We need insulation between the coils and the steel core of a 48 V motor, which is tested at 500 V. Each core has 36 slots, so 36,000 pieces a year.

Take the motor's axis as datum. The slot's flat root lies 42.66 mm out and is 4.65 mm wide, with 0.3 mm corner radii. Each flank opens outward at 5° to the slot's centreline and is 7.28 mm long. The core is 24.85 mm high.

Finished coils slide in from the open outer end and must not catch. They are later fixed with resin. The insulated tooth may be no more than 3.2 mm wide; the bare tooth is 2.8 mm. At both ends of the core a lug, 0.8 mm thick and centred at 43.3 mm radius, enters the slot by 2 mm. The insulation must be class F, for 155 °C.

One strip of polyester film covers the root and both flanks, so there is no seam where a coil could touch steel. The film is 0.2 mm thick: (3.2 − 2.8) / 2, all that the tooth's width allows. That puts its inner face at 42.86 mm radius, just inside the lug's 42.9 mm. An aramid facing suits it to the heat.

It is laser cut and folded hot over a form, which needs no die. The two folds have a 0.3 mm inside radius and 0.5 mm outside, so the film lies clear of the slot's tighter corners.

The flanks are 7 mm long and stop 0.28 mm short of the tooth's end, out of the air gap. The strip is as long as the core is high. Resin holds it in the end.

The model, in build123d:

```python
"""Slot liner. A strip of film, folded to line the root and both flanks of a slot that points along x."""

from math import cos, radians, sin
from build123d import *

TEETH = 36
SHEET_T, SHEETS = 0.35, 71
CORE_H = SHEET_T * SHEETS
TOOTH_PITCH = 360 / TEETH
TOOTH_W = 2.8
ROOT_R = 42.7
LINER_T, LINER_L, LINER_BEND = 0.2, 7, 0.3


def polar(r, angle, across=0):
    """The point r out along an angle, and so far to its left."""
    a = radians(angle)
    return r * cos(a) - across * sin(a), r * sin(a) + across * cos(a)


def liner_foot():
    """The corner of a slot at its root, with x along the middle of the slot."""
    return polar(ROOT_R, -TOOTH_PITCH / 2, TOOTH_W / 2)


root, half, lean = liner_foot()[0], -liner_foot()[1], TOOTH_PITCH / 2
with BuildPart() as liner:
    with BuildSketch() as section:
        for inset, mode in (0, Mode.ADD), (LINER_T, Mode.SUBTRACT):
            corner = Vector(root + inset, half - inset * (1 - sin(radians(lean))) / cos(radians(lean)))
            tip = Vector(root, half) + Vector(*polar(LINER_L + inset, lean, -inset))
            with BuildSketch(mode=mode) as trough:
                Polygon((corner.X, -corner.Y), (tip.X, -tip.Y), (tip.X, tip.Y), (corner.X, corner.Y), align=None)
                fillet(trough.vertices().group_by(Axis.X)[0], LINER_BEND + LINER_T - inset)
    extrude(section.sketch, CORE_H)

result = liner.part
```
